Steering lever for a small car: it turns with the servo's output and pulls a link to the front wheels.

Everything is measured from the servo's axis. Behind the lever sits a round horn, 19.6 mm across, with a centring spigot 7.8 mm across and 1 mm high, and four tapped M3 holes on a 14 mm circle, one of them in line with the link's ball. The ball is held by an M2.5 screw 13 mm from the axis, with a plain nut, 5 mm across flats, as a spacer against the lever.

The lever swings 60 degrees each way; the car's floor is 12 mm below the axis. The servo stalls at 1.08 N m, and the link can then pull sideways with up to 210 N. 2,000 a year.

A flat lever does the whole job, so it is one laser-cut blank of 2 mm 5052-H32, anodised, with no bends.

An 8 mm hole fits over the horn's spigot and centres the plate, so the M3 screws only have to drive it. I use three of the four tapped holes. A screw in the fourth, toward the ball, would leave as little as 0.3 mm between its head and a corner of the spacer nut. At stall each of the three carries about 51 N (1.08 N m over 7 mm, shared by three).

The outline is two arcs joined by tangents: 9.8 mm radius round the horn, which clears the floor by 2.2 mm, and 6.3 mm round the ball's 2.7 mm hole. The link's 210 N presses on that hole with 42 MPa (2.5 x 2 mm).

CAD program (OpenSCAD, mm):

```openscad
// Crank plate.

$fn = 96;

SHEET = 2;
M25_CLEAR = 2.7;
DISC_R = 9.8;
DISC_HOLE_R = 7;
PILOT_D = 8;
CRANK = 13;
CRANK_TIP_R = 6.3;
CRANK_HOLES = [[DISC_HOLE_R, 0], [0, -DISC_HOLE_R], [-DISC_HOLE_R, 0]];

module outline() {
    hull() {
        circle(r = DISC_R);
        translate([0, CRANK]) circle(r = CRANK_TIP_R);
    }
}

linear_extrude(height = SHEET)
    difference() {
        outline();
        circle(d = PILOT_D);
        for (p = CRANK_HOLES)
            translate(p) circle(d = 3.2);
        translate([0, CRANK]) circle(d = M25_CLEAR);
    }
```
